By turning this knob, the user of a laboratory vacuum pump lets room air into the inlet and so weakens the vacuum, and the setting must then stay put. Distances run outward from a valve seat, a 2.7 mm hole at the bottom of a bore 6 mm wide that opens to 6.4 mm at its mouth: a 1.8 mm hole in the bore's side lets in room air at 3 mm, the fitting's shoulder lies at 6 mm, an O-ring of 1.5 mm cord in a groove 9.4 mm across at 11.5 mm, and an outside thread M10×1 from 13.3 to 19 mm. From the shoulder to the thread the fitting is 11.6 mm across. Two turns should open the bleed fully; fingers may be wet, the parts are wiped with 70% ethanol and meet its vapour, and 10,000 are needed a year.

Fine control calls for a needle that moves slowly, and the given thread moves it 1 mm a turn. I mould needle, thread and grip as one piece of PA6. One unscrewing core forms both thread and needle, so they share an axis and the cone meets its seat squarely.

The cone narrows from 3.7 to 1.7 mm across over 3 mm. Shut, it touches the 2.7 mm hole halfway along, with 1.5 mm of its tip inside. Two turns draw it back by 2 mm, so the tip has left the hole and the bleed is fully open. The gap round the tip, 4.9 mm², is then nearly twice the area of the 1.8 mm air hole.

A smooth skirt, about 11.8 mm in bore, runs over the O-ring and squeezes it to 1.2 mm. That friction holds the setting. The skirt still covers the ring after two turns. It ends 0.6 mm short of the fitting's shoulder, so the cone and not the skirt stops the knob. A square-edged mouth would be 11.9 mm across, but the free ring stands about 12.4 mm across, so the edge could cut it as the knob goes on. The mouth therefore has a lead-in that opens to 12.8 mm across over its last 1.5 mm. This leaves a wall 0.8 mm thick at the mouth, and after two turns the ring's groove still lies 0.4 mm clear of the lead-in.

The grip is 16.8 mm across, with eight hollows for wet fingers.

CAD program (CadQuery, mm):

```python
"""Bleed knob.

z runs outward from the skirt's open end, which lies 6.6 mm outward from the valve seat when shut.
KNOB_Y and NEEDLE_SEAT_Y place that end and the seat on the pump's y axis, which runs inward.
"""

import math

import cadquery as cq

NEEDLE_SEAT_Y = -16
NEEDLE_D = 4
KNOB_Y, KNOB_L, KNOB_D, KNOB_SKIRT, KNOB_ROOF, SEAT_D = -22.6, 15.4, 16, 7.3, 13.2, 2.7


def turned(*points):
    """A body of revolution about z through (r, z) points; a third number rounds that corner."""
    section = cq.Sketch().polygon([p[:2] for p in points + points[:1]])
    for r, z, radius in (p for p in points if len(p) == 3):
        corner = cq.selectors.NearestToPointSelector((r, z, 0))
        section = section.reset().vertices(corner).fillet(radius).reset()
    return cq.Workplane("XZ").placeSketch(section).revolve(360, (0, 0), (0, 1))


def knob_hollow():
    """A skirt that stays on the O-ring through the bleed's two turns; its mouth has a lead-in for the ring."""
    return turned((0, 0), (6.4, 0), (5.94, 1.5), (5.86, KNOB_SKIRT), (5, KNOB_SKIRT), (5, KNOB_ROOF), (4.2, KNOB_ROOF), (3.4, KNOB_L - 0.6), (0, KNOB_L - 0.6))


seat = KNOB_Y - NEEDLE_SEAT_Y

hexagon = (
    cq.Workplane(cq.Plane(origin=(0, 0, 5), xDir=(1, 0, 0), normal=(0, 0, -1)))
    .polygon(6, 2 * 7.3 / math.cos(math.pi / 6))
    .extrude(5, taper=1)
)

grip_section = (
    cq.Sketch()
    .circle(KNOB_D / 2 + 0.4)
    .parray(KNOB_D / 2 + 2.3, 0, 360, 8)
    .circle(3, mode="s")
    .reset()
    .vertices()
    .fillet(0.8)
    .reset()
)
grip = (
    cq.Workplane("XY", origin=(0, 0, 5))
    .transformed(rotate=(0, 0, 22.5))
    .placeSketch(grip_section)
    .extrude(KNOB_L - 5, taper=1)
)

cap = turned((0, KNOB_L - 1), (5, KNOB_L - 1), (5, KNOB_L + 0.3), (3, KNOB_L + 1.8, 4), (0, KNOB_L + 1.8))
needle = turned((0, KNOB_L), (NEEDLE_D / 2 + 0.1, KNOB_L), (NEEDLE_D / 2 - 0.15, seat + 1.5), (SEAT_D / 2 - 0.5, seat - 1.5), (0, seat - 1.5))

result = hexagon.union(grip).union(cap).cut(knob_hollow()).union(needle)
```
